- Job: the horizontal member across a test cabinet's front, between the door bay below and the drawer band above.
- Ends: two corner posts, 980 mm apart face to face. Each offers two M8 screws, 15 mm either side of the rail's middle plane and 15 mm above its centre line.
- Below: a 60 mm upright with M8 threads in its top end, 560 mm from the left post's face, 15 mm before and behind the middle plane.
- Above: two 60 mm short posts, each with an M8 thread in its foot, 250 and 760 mm from the same face, 15 mm behind the middle plane.
- The front face lies flush with 60 mm posts and takes snap-in cover strips.
- Load: 500 N from someone leaning on the table, at any point; sag under 1 mm.
- Indoors. 12 a year.

Everything around this rail is 60 mm wide and joined with M8 screws, so I cut it from 60 × 60 slotted 6063 profile, 980 mm long, and anodise it. Checked alone between the posts, 500 N at mid-span sags it about 0.35 mm.

The profile's own cores do the joining. The two upper cores are tapped M8, 26 mm deep, at both ends for the posts' screws. For the uprights I drill 8.5 mm cross holes: two from above at 560 mm, and one from below at each of 250 and 760 mm.

Each cross hole has a 14 mm pocket, 39 mm deep, so the screw head bears on the metal round the last core and not on the thin slot lips. That leaves 21 mm under the head, and an M8 × 40 screw reaches 19 mm into its neighbour. No brackets stand in the door or drawer openings.

The model, in build123d:

```python
"""Front middle rail. It runs along z from the left post's face, about its centre line; x points to the rear and y up."""

from math import atan2, cos, degrees, hypot, radians, sin
from build123d import *

UP, DOWN, LEFT, RIGHT, FRONT, REAR = (Vector(*v) for v in ((0, 0, 1), (0, 0, -1), (-1, 0, 0), (1, 0, 0), (0, -1, 0), (0, 1, 0)))
CUT = Mode.SUBTRACT
CLEAR = {3: 3.4, 4: 4.5, 5: 5.5, 6: 6.6, 8: 9, 10: 11}  # ISO 273 medium clearance holes
BASE_BAR, GUARD_BAR, LIGHT_BAR = 60, 40, 30
SLOT_W, LIP, CORE_D, BAR_EDGE_R = 8.2, 2.2, 6.8, 2
SLOT_ROW = 15  # slots and cores of the 60 profile lie this far each side of its middle
CAVITY = {BASE_BAR: (8.25, 5.2, 9), GUARD_BAR: (10, 8.2, 13), LIGHT_BAR: (8.25, 5.2, 9)}  # half width, depth of its side, depth of its floor
HEAD_DEPTH = {BASE_BAR: 39, GUARD_BAR: 13, LIGHT_BAR: 9}  # an end screw's head bears on the last core that it crosses
END_TAP, END_HOLE, END_HEAD = 26, 8.5, 14  # M8 end screws: hole depth, cross hole, head pocket
KEY_HOLE = 6.5  # lets a hexagon key through a post to a side rail's screw
PANE_SLOT = 5.3
WIDTH, DEPTH, BASE_Z, POST_L = 1100, 950, 110, 740
FRAME_TOP = BASE_Z + POST_L
LOW_Z, MID_Z, HIGH_Z = BASE_Z + BASE_BAR / 2, 690, FRAME_TOP - BASE_BAR / 2
RAIL_L, SIDE_L = WIDTH - 2 * BASE_BAR, DEPTH - 2 * BASE_BAR
BAY_Z0, BAY_Z1, BAND_Z0, BAND_Z1 = BASE_Z + BASE_BAR, MID_Z - BASE_BAR / 2, MID_Z + BASE_BAR / 2, FRAME_TOP - BASE_BAR
MULLION_X, DRAWER_BAY = 635, 450
SHORT_X = (WIDTH / 2 - (DRAWER_BAY + BASE_BAR) / 2, WIDTH / 2 + (DRAWER_BAY + BASE_BAR) / 2)
BAY_H = BAY_Z1 - BAY_Z0
SIDE_H = BAND_Z1 - BAY_Z0
BAND_H = BAND_Z1 - BAND_Z0
BUTTON_X = 679
GUARD_Y, GUARD_CLEAR, GUARD_GAP = 90, 990, 3
GUARD_L = GUARD_CLEAR + GUARD_BAR
GUARD_SIDE_L, GUARD_RAIL_L = DEPTH - GUARD_Y - 2 * GUARD_BAR, WIDTH - 2 * GUARD_BAR
SILL_SCREWS = (90, GUARD_SIDE_L / 2, GUARD_SIDE_L - 90)
REAR_DOOR, SIDE_DOOR = (506, GUARD_CLEAR - 2 * GUARD_GAP), (386, GUARD_CLEAR - GUARD_BAR - 2 * GUARD_GAP)
CATCH_OFF = 75
STRIKE_SCREWS = (-11, 11)
STRIKE_IN = CATCH_OFF - 1 - LIGHT_BAR  # from the end of a door's rail
MAST_Y = 725
STAND_SPAN = 200
STAND_LEG = 150
STAND_TOP_L, STAND_FOOT_L = 442, 310
STAND_LEGS, STAND_TIES, STAND_BOLTS = (15, 280), (50, STAND_TOP_L - 15), (75, 235)  # measured from the rear end


def polar(r, angle, centre=(0, 0)):
    return centre[0] + r * cos(radians(angle)), centre[1] + r * sin(radians(angle))


def level(points, z):
    return [(p[0], p[1], z) for p in points]


def outline(corners):
    """A sketch through corners (x, y) or (x, y, radius)."""
    if sum(a[0] * b[1] - a[1] * b[0] for a, b in zip(corners, [*corners[1:], corners[0]])) < 0:
        corners = corners[::-1]
    with BuildSketch() as sketch:
        Polygon(*[c[:2] for c in corners], align=None)
        for x, y, radius in (c for c in corners if len(c) > 2 and c[2]):
            fillet(sketch.vertices().sort_by_distance((x, y, 0))[0], radius)
    return sketch.sketch


def oblong(x0, x1, y0, y1, radius=0):
    return [(x0, y0, radius), (x1, y0, radius), (x1, y1, radius), (x0, y1, radius)]


def prism(sketch, z0, z1, plane=Plane.XY, mode=Mode.ADD):
    """Extrudes a sketch, or a list of corners, from z0 to z1 of a plane."""
    sketch = outline(sketch) if isinstance(sketch, list) else sketch
    extrude([plane.offset(z0).location * face for face in sketch.faces()], amount=z1 - z0, dir=plane.z_dir, mode=mode)


def boss(points, way, d, length, mode=Mode.ADD):
    """Round bosses that stand on points."""
    with Locations(*[Plane(origin=p, z_dir=way) for p in points]):
        Cylinder(d / 2, length, align=(Align.CENTER, Align.CENTER, Align.MIN), mode=mode)


def holes(points, way, d, depth):
    boss(points, way, d, depth, CUT)


def slot_corners(size, at, mouth=SLOT_W):
    """One T-slot in the face y = size / 2; without a mouth it is a closed chamber."""
    half, side, floor = CAVITY[size]
    right = [(mouth / 2, -1), (mouth / 2, LIP)] * bool(mouth) + [(half, LIP), (half, side), (half - floor + side, floor)]
    return [(at + x, size / 2 - depth) for x, depth in right + [(-x, depth) for x, depth in right[::-1]]]


def bar_section(size, mouths=(SLOT_W,) * 4):
    """mouths: the slots' openings toward +y, -x, -y and +x."""
    rows = (-SLOT_ROW, SLOT_ROW) if size == BASE_BAR else (0,)
    cuts = [outline(slot_corners(size, at, mouth)).rotate(Axis.Z, 90 * k) for k, mouth in enumerate(mouths) for at in rows]
    if size == BASE_BAR:
        arm = [(9, -9), (20.6, -9), (24.6, -5), (28.1, -5), (28.1, 5), (24.6, 5), (20.6, 9)]
        cuts.append(outline([polar(hypot(x, y), degrees(atan2(y, x)) + 90 * k) for k in range(4) for x, y in arm]))
    if size == GUARD_BAR:
        cuts += [outline(oblong(12.2, 18.2, 12.2, 18.2)).rotate(Axis.Z, 90 * k) for k in range(4)]
    with BuildSketch() as sketch:
        RectangleRounded(size, size, BAR_EDGE_R)
        add(cuts, mode=CUT)
        with Locations(*[(x, y) for x in rows for y in rows]):
            Circle(CORE_D / 2, mode=CUT)
    return sketch.sketch


DOOR_MOUTHS = (SLOT_W, 0, 0, PANE_SLOT)
ROWS = (-SLOT_ROW, SLOT_ROW)
CORES = [(x, y) for x in ROWS for y in ROWS]
MIDDLE_CORE = [(0, 0)]
SECTIONS = {"base": (BASE_BAR, bar_section(BASE_BAR)), "guard": (GUARD_BAR, bar_section(GUARD_BAR)), "stand": (LIGHT_BAR, bar_section(LIGHT_BAR)), "door": (LIGHT_BAR, bar_section(LIGHT_BAR, DOOR_MOUTHS))}
POST_JOINTS = [LOW_Z + SLOT_ROW, HIGH_Z - SLOT_ROW, MID_Z + SLOT_ROW]
MULLION_JOINT = MULLION_X - SLOT_ROW - BASE_BAR
SILL_Y = GUARD_Y + GUARD_BAR
BARS = {
    "Front post": ("base", POST_L, CORES, [("-X", y, z - BASE_Z) for y in ROWS for z in POST_JOINTS]),
    "Rear post": ("base", POST_L, CORES, [("-X", y, z - BASE_Z) for y in ROWS for z in POST_JOINTS[:2]]),
    "Front bottom rail": ("base", RAIL_L, [(x, SLOT_ROW) for x in ROWS], [("-Y", x, MULLION_JOINT) for x in ROWS]),
    "Front middle rail": ("base", RAIL_L, [(x, SLOT_ROW) for x in ROWS], [("+Y", x, MULLION_JOINT) for x in ROWS] + [("-Y", SLOT_ROW, x + SLOT_ROW - BASE_BAR) for x in SHORT_X]),
    "Front top rail": ("base", RAIL_L, [(x, -SLOT_ROW) for x in ROWS], [("+Y", -SLOT_ROW, x - SLOT_ROW - BASE_BAR) for x in SHORT_X] + [("+X", SLOT_ROW, BUTTON_X - BASE_BAR)]),
    "Rear rail": ("base", RAIL_L, [(x, SLOT_ROW) for x in ROWS], []),
    "Cross rail": ("base", RAIL_L, [], []),
    "Side rail": ("base", SIDE_L, [(x, SLOT_ROW) for x in ROWS], []),
    "Mullion": ("base", BAY_H, [(-SLOT_ROW, y) for y in ROWS], []),
    "Side mullion": ("base", SIDE_H, [], []),
    "Short post": ("base", BAND_H, [(-SLOT_ROW, -SLOT_ROW), (SLOT_ROW, SLOT_ROW)], []),
    "Guard post": ("guard", GUARD_L, [], [("-Y", 0, z) for z in (GUARD_BAR / 2, GUARD_L - GUARD_BAR / 2)]),
    "Guard sill": ("guard", GUARD_SIDE_L, MIDDLE_CORE, [("+Y", 0, z) for z in SILL_SCREWS]),
    "Guard side rail": ("guard", GUARD_SIDE_L, MIDDLE_CORE, [("-X", 0, MAST_Y - SILL_Y)]),
    "Guard rail": ("guard", GUARD_RAIL_L, MIDDLE_CORE, []),
    "Monitor post": ("guard", GUARD_CLEAR, MIDDLE_CORE, []),
    "Rear door stile": ("door", REAR_DOOR[1], [], [("-X", 0, z) for z in (LIGHT_BAR / 2, REAR_DOOR[1] - LIGHT_BAR / 2)]),
    "Side door stile": ("door", SIDE_DOOR[1], [], [("-X", 0, z) for z in (LIGHT_BAR / 2, SIDE_DOOR[1] - LIGHT_BAR / 2)]),
    "Rear door rail": ("door", REAR_DOOR[0] - 2 * LIGHT_BAR, MIDDLE_CORE, []),
    "Side door rail": ("door", SIDE_DOOR[0] - 2 * LIGHT_BAR, MIDDLE_CORE, []),
    "Stand top rail": ("stand", STAND_TOP_L, [], [("+Y", 0, z) for z in STAND_LEGS] + [(side, 0, z) for side in ("+X", "-X") for z in STAND_TIES]),
    "Stand foot rail": ("stand", STAND_FOOT_L, [], [("-Y", 0, z) for z in STAND_LEGS] + [("+Y", 0, z) for z in STAND_BOLTS] + [(side, 0, STAND_FOOT_L - LIGHT_BAR / 2) for side in ("+X", "-X")]),
    "Stand leg": ("stand", STAND_LEG, MIDDLE_CORE, []),
    "Stand tie": ("stand", STAND_SPAN, MIDDLE_CORE, []),
}
KEY_HOLES = {name: [("-Y", x, z) for x in ROWS for z in (SLOT_ROW, POST_L - SLOT_ROW)] for name in ("Front post", "Rear post")}
STRIKE_HOLES = {name: [("+Y", 0, z + dz) for z in (STRIKE_IN, BARS[name][1] - STRIKE_IN) for dz in STRIKE_SCREWS] for name in ("Rear door rail", "Side door rail")}  # at both ends, so that a rail serves above or below
FACES = {"+X": RIGHT, "-X": LEFT, "+Y": REAR, "-Y": FRONT}


def cross_hole(size, face, across, along):
    """Where a cross hole enters its bar."""
    return FACES[face] * (size / 2) + (Vector(0, across, along) if "X" in face else Vector(across, 0, along))


name = "Front middle rail"

kind, length, tapped, crossed = BARS[name]
size, section = SECTIONS[kind]
with BuildPart() as part:
    prism(section, 0, length)
    if tapped:
        holes(level(tapped, 0), UP, 8, END_TAP)
        holes(level(tapped, length), DOWN, 8, END_TAP)
    for face in sorted({c[0] for c in crossed}):
        entries = [cross_hole(size, *c) for c in crossed if c[0] == face]
        holes(entries, -FACES[face], END_HOLE, size)
        holes(entries, -FACES[face], END_HEAD, HEAD_DEPTH[size])
    if name in KEY_HOLES:
        holes([cross_hole(size, *c) for c in KEY_HOLES[name]], REAR, KEY_HOLE, size)
    if name in STRIKE_HOLES:
        holes([cross_hole(size, *c) for c in STRIKE_HOLES[name]], FRONT, CLEAR[4], size)

result = part.part
```
